Design the strip that guides the right side of a sliding drive tray and takes up its side play. The bay's groove is made for a runner 1.2 mm thick and 12.7 mm high, yet the bay's side face lies 2.3 mm from the tray's steel wall. Lengths are from the drive's connector end, heights from the tray's underside. The wall runs from 4.4 to 111.2 mm, with windows 6.3 mm long from 26 and 77 mm, up to 7.2 mm high. From each window's rear edge a steel tab, 0.8 mm thick, 3.4 mm wide and centred 4.1 mm up, reaches 4.2 mm forward and stands 0.2 mm clear of the wall. Screw heads of 5 × 0.8 mm bear on the wall at 14 and 90.6 mm, 3.9 mm up, and must not clamp the strip. A front cover sits at 111.4 mm. Flame class V-0 applies.

A 1.2 mm strip leaves 1.1 mm to the bay's side face, so the tray would rattle. Two round bumps, 0.9 mm high and 2.6 mm across, cut that to 0.2 mm. They sit at 36 and 95 mm, far enough apart to keep the tray straight, and their rims are rounded to slide.

PC-ABS V0 is moulded against a flat parting face, the one that lies on the steel, with 1 degree of draft. Keys 0.7 mm thick enter the wall's windows, and ledges 0.28 mm proud go into the 0.2 mm gap behind the tabs, a wedge of 0.08 mm. The tabs reach 1.0 mm out from the wall, so they stay 0.2 mm below the strip's face in their openings.

Notches 5.6 mm wide, open at the lower edge, let the screw heads bear on steel, 0.4 mm under the face. The strip ends 0.2 mm from the cover, which keeps it from sliding off its tabs.

The model, in FreeCAD:

```python
"""Right rail."""

import math

import FreeCAD as App
import Part
from FreeCAD import Vector

PLAY = 0.2
SHEET = 0.8
SIDE_H = 13
PAN_REAR, PAN_FRONT = 4.4, 111.2
DRIVE_BASE = SHEET + 0.1  # the drive's edges rest in the bends
DRIVE_HOLES = (14, 90.6)
DRIVE_HOLE_Z = DRIVE_BASE + 3
WINDOWS = (26, 77)
WINDOW_TOP = 7.2
TAB_Z = 4.1
TAB_W = 3.4
TAB_TIP = 4.2
TAB_STEP = 1
RAIL_FOOT = 0.3
RIGHT_T = 1.2
RAIL_DRAFT = 1
RAIL_GAP = 0.2  # from the strip's end to the front cover
TAIL, TAIL_R = [(PAN_REAR + 2, SIDE_H), (PAN_REAR + 1, 9), (PAN_REAR, 8.5), (PAN_REAR, RAIL_FOOT)], 0.5
TAIL_LEAD = (0.25, 5)
KEY_T, KEY_FOOT, KEY_PLAY = 0.7, 1, 0.1  # a key of the rail lies in each of the wall's windows
LEDGE_GRIP = 0.08  # the key's ledge is wedged under the tab
LEDGE, LEDGE_Y, LEDGE_LEAD, RAIL_SLIDE = TAB_STEP - SHEET + LEDGE_GRIP, (2.2, 3.9), 0.3, 2.2
HEAD_ROOM = 5.6  # the drive's screws, M3 x 2.5 with wafer heads of 5 x 0.8, pass the rails and bear on the steel
BUMPS, BUMP_Z, BUMP_D, BUMP_H = (36, 95), 10, 2.6, 0.9
FOIL = 0.2


def outline(x, points, inset, rounded=(), radius=0):
    """The anticlockwise (y, z) points as a wire at x, moved inward by inset; the radius applies before the move."""
    axis = Vector(1, 0, 0)
    corners = []
    for i, point in enumerate(points):
        before = Vector(x, *points[i - 1])
        corner = Vector(x, *point)
        after = Vector(x, *points[(i + 1) % len(points)])
        n1 = axis.cross(corner - before).normalize()
        n2 = axis.cross(after - corner).normalize()
        miter = (n1 + n2) * (1 / (1 + n1.dot(n2)))
        if point in rounded:
            r = radius if n1.cross(n2).x > 0 else -radius  # negative in a hollow corner
            center = corner + miter * r
            corners.append([center + n * (inset - r) for n in (n1, (n1 + n2).normalize(), n2)])
        else:
            corners.append([corner + miter * inset])

    edges = []
    for i, corner in enumerate(corners):
        edges.append(Part.LineSegment(corners[i - 1][-1], corner[0]).toShape())
        if len(corner) == 3:
            edges.append(Part.Arc(*corner).toShape())
    return Part.Wire(edges)


def head_slot(x, y, r):
    """The outline of a screw head's passage, open at the rail's foot."""
    a, b = Vector(x, y - r, 0), Vector(x, y - r, DRIVE_HOLE_Z)
    top = Vector(x, y, DRIVE_HOLE_Z + r)
    c, d = Vector(x, y + r, DRIVE_HOLE_Z), Vector(x, y + r, 0)
    return Part.Wire([
        Part.LineSegment(a, b).toShape(),
        Part.Arc(b, top, c).toShape(),
        Part.LineSegment(c, d).toShape(),
        Part.LineSegment(d, a).toShape(),
    ])


def prism(points, z, height):
    """An upright prism on the (x, y) points."""
    corners = [Vector(x, y, z) for x, y in points]
    return Part.Face(Part.makePolygon(corners + corners[:1])).extrude(Vector(0, 0, height))


def rail(thickness, rear, radius, lead, front):
    """The strip without its bumps. x = 0 lies on the tray's steel wall, +x is outward; the front cover locks the front end."""
    start, end = min(y for y, _ in rear), TAB_TIP + 3 * PLAY
    slope = math.tan(math.radians(RAIL_DRAFT))
    inset = thickness * slope
    side = [*rear, (front, RAIL_FOOT), (front, SIDE_H)]
    bar = Part.makeLoft([outline(0, side, 0, rear, radius), outline(thickness, side, inset, rear, radius)], True, True)
    for y in DRIVE_HOLES:
        bar = bar.cut(
            Part.makeLoft([head_slot(0, y, HEAD_ROOM / 2), head_slot(thickness, y, HEAD_ROOM / 2 + inset)], True, True)
        )

    # lead-in
    bar = bar.cut(prism([(thickness - lead[0], start), (thickness, start), (thickness, start + lead[1])], 0, SIDE_H))

    # keys
    key_top = WINDOW_TOP - KEY_PLAY
    for y in WINDOWS:
        y1, y2 = y + KEY_PLAY, y + LEDGE_Y[1]
        key = [(y1, KEY_FOOT), (y2, KEY_FOOT), (y2, key_top), (y1, key_top)]
        bar = bar.fuse(Part.makeLoft([outline(0, key, 0), outline(-KEY_T, key, KEY_T * slope)], True, True))

    # each tab comes through an opening, and the rail is pushed back until its ledge lies under the tab
    half = TAB_W / 2 + KEY_PLAY
    for y in WINDOWS:
        opening = prism([
            (-KEY_T, -RAIL_SLIDE), (thickness, -RAIL_SLIDE), (thickness, end), (0, end), (0, LEDGE_Y[1]), (LEDGE, LEDGE_Y[1]),
            (LEDGE, LEDGE_Y[0] + 2 * LEDGE_LEAD), (LEDGE - LEDGE_LEAD, LEDGE_Y[0]), (-KEY_T, LEDGE_Y[0]),
        ], TAB_Z - half, 2 * half)
        bar = bar.cut(opening.translated(Vector(0, y, 0)))
    return bar.removeSplitter()


right = rail(RIGHT_T, TAIL, TAIL_R, TAIL_LEAD, PAN_FRONT + FOIL - RAIL_GAP)
right = right.multiFuse([
    Part.makeCylinder(BUMP_D / 2, BUMP_H, Vector(RIGHT_T, y, BUMP_Z), Vector(1, 0, 0)) for y in BUMPS
]).removeSplitter()
right = right.makeFillet(BUMP_H - 0.1, [e for e in right.Edges if e.BoundBox.XMin > RIGHT_T + BUMP_H / 2])

result = right
Part.show(result)
```
